- One of two upright walls that hold a small tilting camera between a quadcopter's floor and deck. It must stand without screws.
- Datum: y rearward from the craft's centre, z up from the floor's top, mm.
- Floor, 3 thick: slot 4.1 x 2.15 centred on y -56.5.
- Deck, underside at z 23 and 2 thick: slot 4.1 x 2.15 centred on y -41.
- A soft camera mount snaps through the wall. Its neck is 2 long, with corners (y, z) at (-59, 3.2), (-50, 3.2), (-47.5, 10.5), (-44.4, 21.2), (-54.4, 21.2), (-59.3, 12). Radii are 1.5, but 10 at the third and last.
- A hexagon post, 3.5 across flats, stands ahead on y -63.5.
- The camera's screws pull the wall inward. Vibration is constant.
- 800 a year.

The neck of the soft mount and both slots call for a 2 mm wall, and everything else is outline. So the part is routed from 2 mm phenolic laminate.

Two tabs 4 mm long hold it, one down into the floor near the front and one up into the deck at the rear. Set apart like this, they stop the wall from rocking. They end 0.2 mm inside the plates, so nothing stands proud. A round cutter would leave a fillet at the root of a tab and keep the wall off the floor, so those corners have reliefs of 0.8 mm radius, cut with a small cutter.

The front edge stops at y = -61.35, which is 2.15 mm from the post's axis and clears its corners. The opening follows the neck of the mount. It leaves 3.2 mm of wall below, about 2 mm in front and 1.8 mm above. A low foot runs back along the floor to y = -38.

The part in build123d (millimetres):

```python
"""Cage side. Lies flat: its x and y are the frame's y and z. Heights here count from the ground, so the floor's top, z = 0 in the brief, is at 11."""

from build123d import *

CAP_HEAD = 2  # the frame stands on the heads of its arm screws
BOTTOM_T = 2.5
ARM_T = 3.5
MIDDLE_T = 3
TOP_T = 2
POST_L = 23
BOTTOM_Z = CAP_HEAD
ARM_Z = BOTTOM_Z + BOTTOM_T
MIDDLE_Z = ARM_Z + ARM_T
FLOOR_Z = MIDDLE_Z + MIDDLE_T
TOP_Z = FLOOR_Z + POST_L
DECK_Z = TOP_Z + TOP_T
NOSE_POST = (12.5, -63.5)
POST_D = 3.5  # across the flats on the nose posts
CAGE_T = 2
CAGE_FRONT = NOSE_POST[1] + POST_D / 2 + 0.4  # clears the corners of the hexagon post
FLOOR_TAB_Y, DECK_TAB_Y, TAB_L = -56.5, -41, 4  # middles of the slots in floor and deck, and the length of a tab
TAB_SHORT, TAB_CORNER = 0.2, 0.4  # the tabs end inside the plates
TAB_RELIEF_R, TAB_RELIEF_OUT = 0.8, 0.55  # reliefs for the cutter at the roots of the tabs
DECK_TAB_FRONT, DECK_TAB_REAR, DECK_TAB_TOP = DECK_TAB_Y - TAB_L / 2, DECK_TAB_Y + TAB_L / 2, DECK_Z - TAB_SHORT
CAGE_OUTLINE = [
    (CAGE_FRONT, FLOOR_Z, 0.5), (-38, FLOOR_Z, 0.5), (-39, FLOOR_Z + 2, 1), (-46.3, FLOOR_Z + 3.5, 2), (-44.5, 21.5, 10),
    (-41.2, 31, 3), (DECK_TAB_REAR, TOP_Z - 1, 1), (DECK_TAB_REAR, DECK_TAB_TOP, TAB_CORNER), (DECK_TAB_FRONT, DECK_TAB_TOP, TAB_CORNER),
    (DECK_TAB_FRONT, TOP_Z, 0), (-58, TOP_Z, 0.5), (CAGE_FRONT, 26.5, 2)]
CHEEK_WINDOW = [(-59, 14.2, 1.5), (-50, 14.2, 1.5), (-47.5, 21.5, 10), (-44.4, 32.2, 1.5), (-54.4, 32.2, 1.5), (-59.3, 23, 10)]


def rounded(corners):
    """A face through corners (x, y, radius)."""
    with BuildSketch(mode=Mode.PRIVATE) as sketch:
        with BuildLine():
            Polyline([c[:2] for c in corners], close=True)
        make_face()
        for x, y, radius in corners:
            if radius:
                fillet(sketch.vertices().sort_by_distance((x, y, 0))[0], radius)
    face = sketch.face()
    return face if face.normal_at().Z > 0 else -face


with BuildPart() as side:
    with BuildSketch():
        add(rounded(CAGE_OUTLINE))
        with Locations((FLOOR_TAB_Y, FLOOR_Z)):
            RectangleRounded(TAB_L, 2 * (MIDDLE_T - TAB_SHORT), TAB_CORNER)
        with Locations((FLOOR_TAB_Y, FLOOR_Z - TAB_RELIEF_OUT)), GridLocations(TAB_L + 2 * TAB_RELIEF_OUT, 0, 2, 1):
            Circle(TAB_RELIEF_R, mode=Mode.SUBTRACT)
        with Locations((DECK_TAB_FRONT - TAB_RELIEF_R, TOP_Z)):
            Circle(TAB_RELIEF_R, mode=Mode.SUBTRACT)
        add(rounded(CHEEK_WINDOW), mode=Mode.SUBTRACT)
    extrude(amount=CAGE_T)

result = side.part
```
